- Job: links the flexible cup of a strain wave gear to the next arm link, inside a robot joint. 600 a year.
- Datum: face of the link, an aluminium casting with a 90 mm register, 3 mm deep.
- Crossed roller bearing: inner ring 140 mm bore, from 9.5 to 25.5 mm. A loose spacer ring fills the space between it and the link. It is faced to suit its own bearing, 9.52 mm at nominal width, so that the two stand 0.02 mm higher than the hub's seat.
- Gear cup: 80 mm boss seated at 15 mm, eight M14 on a 60 mm circle; its 128 mm cup begins 1.8 mm above that seat.
- A cable tube, 30 mm outside and 24 mm inside, is glued in the middle. Round its mouth, on the link's side, a plastic cable bush of the same diameters is glued into a recess 1 mm deep.
- Torque 1500 Nm at peak, both ways.
- Grease on the gear side must not reach the link.

Everything here is round and concentric, so the hub is turned. 42CrMo4 gives the eight M14 screws strong threads in only 17 mm of depth.

A lip, 151 mm across and 7 mm thick, hooks over the bearing's inner ring. Ring and spacer together are 0.02 mm longer than the 25.5 mm under the lip, so screwing the hub to the link clamps both in one go, with no separate nut.

Seventeen M8 screws on a 112 mm circle carry the torque by friction. At 20 kN each, which the aluminium's threads limit, and a friction of 0.12, they hold 17 × 20 000 × 0.12 × 0.056 = 2280 Nm. The eighteenth place takes an 8 mm dowel. Its hole is blind, to keep the grease in; sealant shuts the screw holes. Anaerobic flange sealant also goes on the hub's face against the link, as grease can creep past the bearing's inner ring. Unlike silicone, it leaves metal on metal there, which the friction needs.

The heads are sunk 1 mm below the floor, because the gear cup passes just above.

The model, in build123d:

```python
"""Output hub 50."""

from collections import namedtuple
from math import cos, hypot, radians, sin
from types import SimpleNamespace as Sizes
from build123d import *

SEAM, PILOT = 1.5, 3
STOCK_FIT = 0.04
BEARING_FIT = 0.01
OUTER_NIP = 0.2


def joint_size(*tables):
    s = Sizes(**{name: size for table in tables for name, size in table.items()})
    s.z_ring = SEAM + s.retainer
    s.z_face = s.z_ring + OUTER_NIP
    s.z_race = s.z_ring + s.roller[2]
    s.z_spline = s.z_boss + s.cup_l
    s.z_gear = s.z_spline + s.spline_h
    s.z_can = s.z_gear + s.rim
    s.z_bearing = s.z_gear + s.seal_w + 2
    s.z_floor = s.z_bearing + s.bearing[2]
    s.z_stator = s.z_floor + s.stator_gaps[0]
    s.z_shield = s.z_stator + s.stator_l + s.stator_gaps[1] + PILOT - s.recess
    s.z_rear_bearing = s.z_shield - PILOT
    s.z_brake = s.z_shield + s.shield
    s.z_reader = s.z_brake + s.brake_h
    s.z_board = s.z_brake + s.post
    s.z_spider = s.z_board + BOARD_T + s.top_post
    s.z_tail = s.z_spider + SPIDER_T + 1
    s.z_crown = s.z_spider + GRIP.post
    s.lead_r = (s.brake_d + s.slot) / 2 + 0.5
    s.waist = s.o_ring[0]
    return s


BOARD_T, SPIDER_T = 2, 2
GRIP = Sizes(angle=203, out=3, w=6, t=1.2, post=8, post_d=4.2, nip=0.2)
LARGE = joint_size(
    dict(n=50, neck_d=200, rear_d=210, offset=4, top=144, cap_h=36, bevel=20, edge=5, groove=6, groove_pitch=11.5, cap_m=4, cap_r=97.5),
    dict(wall=6, mouth=13, deck=22, shoulder=21, rim=6, way_d=44, way_l=32),
    dict(spline_d=170, spline_h=22, cup_d=128, cup_l=41, tie_pcd=150, tie_m=8, tie_l=110, boss_d=80, boss_bore=40, boss_h=5, boss_pcd=60, boss_m=14, boss_l=20, o_ring=(133, 2)),
    dict(roller=(140, 175, 16), land=5.5, lip=7, retainer=8, ret_pcd=187, ret_m=5, ret_n=32, ret_l=20, z_boss=15, pilot_d=90, out_pcd=112, out_m=8, out_n=18, out_l=20, out_sink=14, dowel=8),
    dict(can_d=163, seal_w=6, bearing=(45, 58, 7), bearing_name=6809, stator_d=132, stator_l=48, stator_gaps=(1, 1), recess=PILOT, rotor_d=94, core_d=56, nose_d=42, tube_d=30, tube_bore=24, tube_seal=(37, 4), shield=10),
    dict(brake_d=110, brake_h=20, brake_pcd=96, brake_m=4, brake_l=30, post=30, top_post=15, post_m=4, post_pcd=140, board_d=166, notch=24, core=4.5, slot=12, slot_r=53.5, sink=(112, 131), pad=(54, 16, 50)))
MEDIUM = joint_size(
    dict(n=40, neck_d=158, rear_d=172, offset=6, top=122, cap_h=30, bevel=16, edge=4, groove=5, groove_pitch=9.5, cap_m=4, cap_r=79),
    dict(wall=5, mouth=11, deck=16, shoulder=17, rim=5, way_d=40, way_l=20),
    dict(spline_d=135, spline_h=17, cup_d=102.4, cup_l=34, tie_pcd=120, tie_m=6, tie_l=90, boss_d=64, boss_bore=32, boss_h=4, boss_pcd=50, boss_m=10, boss_l=16, o_ring=(106, 2)),
    dict(roller=(110, 135, 12), land=4, lip=6, retainer=6, ret_pcd=145, ret_m=5, ret_n=24, ret_l=16, z_boss=12, pilot_d=70, out_pcd=88, out_m=6, out_n=16, out_l=16, out_sink=11, dowel=6),
    dict(can_d=130, seal_w=5, bearing=(35, 47, 7), bearing_name=6807, stator_d=110, stator_l=38, stator_gaps=(1, 1), recess=PILOT, rotor_d=72, core_d=43, nose_d=32, tube_d=22, tube_bore=19, tube_seal=(28, 4), shield=9),
    dict(brake_d=90, brake_h=18, brake_pcd=78, brake_m=3, brake_l=25, post=30, top_post=15, post_m=3, post_pcd=115, board_d=130, notch=24, core=3, slot=8, slot_r=37, sink=(92, 107), pad=(40, 16, 39)))
SMALL = joint_size(
    dict(n=25, neck_d=102, rear_d=114, offset=5, top=76, cap_h=20, bevel=10, edge=3, groove=3, groove_pitch=6, cap_m=3, cap_r=51.5),
    dict(wall=4.5, mouth=8.5, deck=15, shoulder=15, rim=4, way_d=30, way_l=8),
    dict(spline_d=85, spline_h=10, cup_d=64, cup_l=24, tie_pcd=75, tie_m=4, tie_l=70, boss_d=40, boss_bore=20, boss_h=3, boss_pcd=30, boss_m=6, boss_l=12, o_ring=(66, 1)),
    dict(roller=(70, 86, 8), land=2.5, lip=2.5, retainer=4, ret_pcd=93, ret_m=3, ret_n=16, ret_l=12, z_boss=8, pilot_d=42, out_pcd=54, out_m=4, out_n=12, out_l=10, out_sink=7.5, dowel=4),
    dict(can_d=83, seal_w=4, bearing=(20, 27, 4), bearing_name=6704, stator_d=67, stator_l=26, stator_gaps=(3, 2), recess=0, rotor_d=36, core_d=24, nose_d=18, tube_d=12, tube_bore=10, tube_seal=(16, 3), shield=7),
    dict(brake_d=52, brake_h=12, brake_pcd=43, brake_m=2.5, brake_l=20, post=20, top_post=12, post_m=3, post_pcd=62, board_d=80, notch=16, core=1.6, slot=5, slot_r=20.5, sink=None))
BOSS_SCREWS = 8
PITCH = {2.5: 0.45, 3: 0.5, 4: 0.7, 5: 0.8, 6: 1, 8: 1.25, 10: 1.5, 12: 1.75, 14: 2, 16: 2}
CLEAR = {2.5: 2.9, 3: 3.4, 4: 4.5, 5: 5.5, 6: 6.6, 8: 9, 10: 11, 12: 13.5, 14: 15.5, 16: 17.5}
TAP_DRILL = {2.5: 2.05, 3: 2.5, 4: 3.3, 5: 4.2, 6: 5, 8: 6.8, 10: 8.5, 12: 10.2, 14: 12, 16: 14}
Z = Vector(0, 0, 1)
CUT = Mode.SUBTRACT
Bore = namedtuple("Bore", "at along d depth tap tap_depth pitch sink ream flat", defaults=(0, 0, 0, 0, False, False))


def through(at, along, d, wall, **more):
    return Bore(Vector(at), Vector(along), d, wall + 0.3 * d + 1, **more)


def tapped_through(at, along, m, wall, **more):
    return Bore(Vector(at), Vector(along), TAP_DRILL[m], wall + 4 * PITCH[m] + 0.3 * m, m, wall + 2 * PITCH[m], **more)


def polar(r, angle, z=0):
    return Vector(r * cos(radians(angle)), r * sin(radians(angle)), z)


def circle_of(pcd, n, z=0):
    """n places on a pitch circle, half a step off the x axis."""
    return [polar(pcd / 2, (k + 0.5) * 360 / n, z) for k in range(n)]


def facing(at, z, x=None):
    return Plane(origin=at, z_dir=z, x_dir=x).location


def broken(points):
    """An outline in which a point's third number is the chamfer of that corner."""
    out = []
    for k, p in enumerate(points):
        if len(p) == 2:
            out.append(p)
            continue
        for q in (points[k - 1], points[(k + 1) % len(points)]):
            share = p[2] / hypot(q[0] - p[0], q[1] - p[1])
            out.append((p[0] + (q[0] - p[0]) * share, p[1] + (q[1] - p[1]) * share))
    return out


def outline(points, plane=Plane.XY, radius=0):
    with BuildSketch(plane) as sketch:
        with BuildLine():
            Polyline(*broken(points), close=True)
        make_face()
        if radius:
            fillet(sketch.vertices(), radius)
    return sketch.sketch


def spin(profile, at=Plane.XY, mode=Mode.ADD):
    """Revolves an (r, z) profile about the plane's z axis."""
    revolve(outline(profile, Plane(at.origin, at.x_dir, -at.y_dir)), Axis(at.origin, at.z_dir), mode=mode)


def drill(bores):
    """Drilled holes with their points; threads are plain, at the major diameter."""
    for kind in dict.fromkeys(b[2:] for b in bores):
        b = Bore(None, None, *kind)
        r, mouth = b.d / 2, (b.tap or b.d) / 2
        profile = [(0, -3), (b.sink / 2, -3), (b.sink / 2, 0), (mouth, b.sink / 2 - mouth)] if b.sink else [(0, -1), (mouth, -1)]
        profile += [(mouth, b.tap_depth), (r, b.tap_depth)] if b.tap else []
        with BuildPart(mode=Mode.PRIVATE) as tool:
            spin([*profile, (r, b.depth - (0 if b.flat else 0.3 * b.d)), (0, b.depth)])
        with Locations(*[facing(h.at, h.along) for h in bores if h[2:] == kind]):
            add(tool.part, mode=CUT)


BUSH_W = 3


def output_screws(s, z=0):
    """A dowel takes the first place of the circle."""
    return circle_of(s.out_pcd, s.out_n, z)[1:]


def dowel_at(s, z=0):
    return circle_of(s.out_pcd, s.out_n, z)[0]


def output_seat(s):
    return s.z_boss - s.out_m


def output_hub_profile(s):
    """The flexspline stands in its floor, and its lip draws the bearing's inner ring against the spacer."""
    pilot, seat, cup, boss = (s.pilot_d - STOCK_FIT) / 2, (s.roller[0] - BEARING_FIT) / 2, s.cup_d / 2 + 1.2, (s.boss_d + STOCK_FIT) / 2
    flange, top, bore = s.roller[0] / 2 + s.land, s.z_race + s.lip, s.tube_bore / 2
    return [(bore, 2 - PILOT), (bore + BUSH_W, 2 - PILOT), (bore + BUSH_W, 1 - PILOT, 0.3), (pilot, 1 - PILOT, 0.5), (pilot, 0), (seat, 0, 0.5), (seat, s.z_race, 0.3), (flange, s.z_race),
            (flange, top, 0.4), (cup, top, 0.4), (cup, s.z_boss + 1), (boss, s.z_boss + 1, 0.3), (boss, s.z_boss), (s.tube_d / 2, s.z_boss, 0.5), (s.tube_d / 2, 0), (bore, 0)]


def output_hub_bores(s):
    """The dowel's hole is blind, and sealant shuts the screws' holes, so that the grease stays in."""
    floor = s.z_boss + 1
    return ([through(p, -Z, CLEAR[s.out_m], floor) for p in output_screws(s, floor)] + [Bore(p, -Z, s.out_sink, floor - output_seat(s), flat=True) for p in output_screws(s, floor)]
            + [Bore(dowel_at(s), Z, s.dowel + 0.1, 1.3 * s.dowel + 1)] + [tapped_through(p, -Z, s.boss_m, s.z_boss + PILOT - 1) for p in circle_of(s.boss_pcd, BOSS_SCREWS, s.z_boss)])


LARGE.motor, LARGE.gear, LARGE.brake = (8.9, 12.5), (1096, 1534), 14
MEDIUM.motor, MEDIUM.gear, MEDIUM.brake = (4, 6.25), (586, 841), 6
SMALL.motor, SMALL.gear, SMALL.brake = (1.1, 1.9), (140, 229), 1.5
LARGE.grams, MEDIUM.grams, SMALL.grams = (3200, 1000, 1750, 1020, 1100, 40), (1700, 400, 1000, 500, 550, 29), (420, 100, 310, 70, 125, 6)
LARGE.roller_name, MEDIUM.roller_name, SMALL.roller_name = "RB14016UU", "RB11012UU", "RA7008UU"
s = LARGE
profile = output_hub_profile(s)
bores = output_hub_bores(s)

with BuildPart() as part:
    spin(profile)
    drill(bores)

result = part.part
```
